This cover closes a robot vacuum's dust bin, leads filtered air to the fan and is what the owner lifts the full bin by (1.8 N). Suction pulls it down with 6 N.

Datum: robot's centre on the floor, y rearward, in mm. The bin's outline is radius 76.2 with flats at x ±68 and y −7; the surrounding well is 2.3 larger at the deck and narrows downward by 0.6° a side. The filter's top is z 61.1, with a 2 mm foam gasket, 3 wide, round its edge. The bin's side barbs, at y −23, stand out 1.05, about 6.5 wide, flat below at z 44. A moulding mark, under 10 wide, sits at the rear of its rim, z 59.5.

The fan duct's flange is 60 wide and 11.4 high. It leans back 15° from y −1.9, z 60, and carries 3 mm of foam round a 52 wide opening. The deck is z 70, the lid's underside z 72.7. A ring under the lid, radius 58 and 1.6 wide, reaches down to z 70.3 and keeps the bin from lifting. Make 100,000 a year.

The fan's seal decides the rear. A face leaning the same 15° comes down onto the foam and squeezes it by 0.8 mm; an upright face would scrape along it. The port in that face is 52 mm wide and 4.7 mm high.

The top is flush with the deck, except at the rear, where the upper edge of the sealing face rises to z 71.6, 1.1 mm under the lid. To lift the bin, fingers pinch a bar, 21.6 mm long and 4.9 mm thick, between two wells 5 mm deep. The bar rises to z 72.3, just under the lid.

A 1.6 mm skirt surrounds the bin's rim and leaves at least 0.3 mm to the well, with a sloped lower edge to lead it in. Its shoulder squeezes the gasket from 2 to 1.4 mm. On each side a 12 mm wide tab springs over the barb and catches it in a window. A notch at the rear clears the moulding mark.

Injection-moulded ABS suits the springy tabs. Three slides in the mould form the two windows and the port.

The part in FreeCAD (millimetres):

```python
"""Bin cover."""

import math
import FreeCAD as App
import Part
from FreeCAD import Vector

SIDES = (1, -1)  # left, right
THIN = 1.6
DRAFT, RIB_DRAFT, SHUT_DRAFT = 1, 0.6, 3
THIN_R = THIN / 2
DECK = 70
LID_TOP = 75
LID_UNDER = 72.7
BIN_R, BIN_HALF, BIN_BACK, BIN_RIM = 76.2, 68, -7, 59.5  # 260 ml
BIN_CATCH_Y = -23
BIN_CATCH_Z = 44
BIN_TAB_W = 12
GASKET_T = 2
FRAME_TOP = BIN_RIM + THIN
PORT_W, PORT_Z, SKIRT = 52, (63.7, DECK - THIN), (55.5, 58)  # the skirt's lead-in runs between these heights
GATE_RELIEF = (11, 0.6)  # its width, and its height over the bin's rim
GRIP_BAR_Y, GRIP_BAR, GRIP_WELL = -47, (5, LID_UNDER - 0.4), (30, 17, 5)  # the bar's width and top; the finger wells on both sides of it
DUCT_MOUTH = -1.9
DUCT_LOW = 60
DUCT_FLANGE = (30, 11.4)
SEAL_LEAN = 15
DUCT_GASKET_T, DUCT_SQUEEZE = 3, 0.8


def polar(radius, angle, centre=(0, 0)):
    return (centre[0] + radius * math.cos(math.radians(angle)), centre[1] + radius * math.sin(math.radians(angle)))


def seal_edges(ahead=0):
    """The lower and the upper edge (y, z) of the duct's flange, or of the face that lies so far ahead of it."""
    low = polar(ahead, 180 - SEAL_LEAN, (DUCT_MOUTH, DUCT_LOW))
    return low, polar(DUCT_FLANGE[1], 90 - SEAL_LEAN, low)


def joined(arcs, z):
    """A closed wire at height z: arcs (x, y, radius, start, end), with lines between those that don't touch."""
    arcs = [Part.makeCircle(r, Vector(x, y, z), Vector(0, 0, 1), a0, a1) for x, y, r, a0, a1 in arcs]
    edges = []
    for arc, following in zip(arcs, arcs[1:] + arcs[:1]):
        edges.append(arc)
        start, end = arc.valueAt(arc.LastParameter), following.valueAt(following.FirstParameter)
        if start.distanceToPoint(end) > 1e-4:
            edges.append(Part.makeLine(start, end))
    return Part.Wire(edges)


def centred(w, h, at, r, z):
    """A rectangle at height z; r rounds its corners."""
    x, y = w / 2 - r, h / 2 - r
    if r:
        return joined([
            (at[0] + x, at[1] + y, r, 0, 90),
            (at[0] - x, at[1] + y, r, 90, 180),
            (at[0] - x, at[1] - y, r, 180, 270),
            (at[0] + x, at[1] - y, r, 270, 360),
        ], z)
    corners = [Vector(at[0] + i * x, at[1] + j * y, z) for i, j in ((1, 1), (-1, 1), (-1, -1), (1, -1))]
    return Part.makePolygon(corners + corners[:1])


def bin_plan(out, z):
    """The bin's rim, or a line that runs out from it."""
    corner = 7
    x, back = BIN_HALF - corner, BIN_BACK - corner
    front = -math.sqrt((BIN_R - corner) ** 2 - x ** 2)
    turn = math.degrees(math.atan2(-front, x))
    return joined([
        (x, back, corner + out, 0, 90),
        (-x, back, corner + out, 90, 180),
        (-x, front, corner + out, 180, 180 + turn),
        (0, 0, BIN_R + out, 180 + turn, 360 - turn),
        (x, front, corner + out, 360 - turn, 360),
    ], z)


def narrowing(z0, z1, taper):
    return abs(z1 - z0) * math.tan(math.radians(taper))


def bin_prism(out, z0, z1, taper=DRAFT):
    """The bin's plan extruded from height z0 to z1; it narrows by the taper as it goes."""
    d = narrowing(z0, z1, taper)
    return Part.makeLoft([bin_plan(out, z0), bin_plan(out - d, z1)], True, True)


def prism(w, h, at, z0, z1, taper=DRAFT, r=0):
    """A rectangle extruded from height z0 to z1; it narrows by the taper as it goes."""
    d = narrowing(z0, z1, taper)
    return Part.makeLoft([centred(w, h, at, r, z0), centred(w - 2 * d, h - 2 * d, at, r - d if r else 0, z1)], True, True)


def level_edges(shape, z):
    """The edges that lie level at height z."""
    return [e for e in shape.Edges if all(abs(v.Z - z) < 0.01 for v in e.Vertexes)]


def grip_wells(t):
    length, width, depth = GRIP_WELL
    bottom = DECK - depth - t
    wells = []
    for s in SIDES:
        at = (0, GRIP_BAR_Y + s * (GRIP_BAR[0] + width) / 2)
        well = prism(length + 2 * t, width + 2 * t, at, DECK, bottom, DRAFT, 4 + t)
        wells.append(well.makeFillet(THIN_R + t, level_edges(well, bottom)))
    return wells


def grip_bar(t):
    """The bar between the wells, which stands high enough to be pinched, or what lies t inside it."""
    return prism(GRIP_WELL[0] - 8.4 - 2 * t, GRIP_BAR[0] - 0.1 - 2 * t, (0, GRIP_BAR_Y), DECK - 0.5 - t, GRIP_BAR[1] - t, DRAFT)


def gate_relief():
    """A notch in the cover's skirt, which clears the mark of the bin's gate."""
    y0, y1 = BIN_BACK - 1, DUCT_MOUTH
    return prism(GATE_RELIEF[0], y1 - y0, (0, (y0 + y1) / 2), SKIRT[0] - 1, BIN_RIM + GATE_RELIEF[1], SHUT_DRAFT)


(skirt, widest), shoulder = SKIRT, FRAME_TOP + 0.7 * GASKET_T
cover = bin_prism(1.85, widest, DECK, RIB_DRAFT)
cover = cover.fuse(bin_prism(1.85, widest, skirt, 20))
cover = cover.cut(bin_prism(0.25, skirt, shoulder, RIB_DRAFT)).removeSplitter()

# Two tabs spring over the bin's barbs, and are pulled aside to open it
tabs = [prism(1.65, BIN_TAB_W, (s * (BIN_HALF + 1.025), BIN_CATCH_Y), widest, BIN_CATCH_Z - 3, RIB_DRAFT) for s in SIDES]
cover = cover.fuse(tabs).removeSplitter()
cover = cover.cut(bin_prism(-1.5, shoulder, DECK - THIN, DRAFT))
cover = cover.fuse(grip_wells(THIN) + [grip_bar(0)]).removeSplitter()
cover = cover.makeFillet(THIN_R, level_edges(cover, DECK - THIN))
cover = cover.cut(grip_wells(0) + [grip_bar(THIN)])

# the port's leaning face, which lands on the duct's gasket
(low, high), root = seal_edges(DUCT_GASKET_T - DUCT_SQUEEZE), BIN_BACK + 1
side = [(root, widest + 0.5), low, high, (high[0] - 1.3, high[1]), (high[0] - 1.4, DECK), (root, DECK)]
side = [Vector(-40, y, z) for y, z in side]
face = Part.Face(Part.makePolygon(side + side[:1])).extrude(Vector(80, 0, 0))
plan = [(DUCT_FLANGE[0] + 0.3, BIN_BACK), (DUCT_FLANGE[0], 0), (-DUCT_FLANGE[0], 0), (-DUCT_FLANGE[0] - 0.3, BIN_BACK)]
plan = [Vector(x, y, widest) for x, y in plan]
face = face.common(Part.Face(Part.makePolygon(plan + plan[:1])).extrude(Vector(0, 0, LID_TOP - widest)))
cover = cover.fuse(face).removeSplitter()
cover = cover.cut(gate_relief())

# the windows that the bin's barbs enter, and the port
catch = Part.makeBox(2 * BIN_R, 7.4, 4.55, Vector(-BIN_R, BIN_CATCH_Y - 3.7, BIN_CATCH_Z - 0.05))
port = Part.makeBox(PORT_W, 3 - BIN_BACK, PORT_Z[1] - PORT_Z[0], Vector(-PORT_W / 2, BIN_BACK - 3, PORT_Z[0]))
cover = cover.cut(catch).cut(port)

result = cover.removeSplitter()
Part.show(result)
```
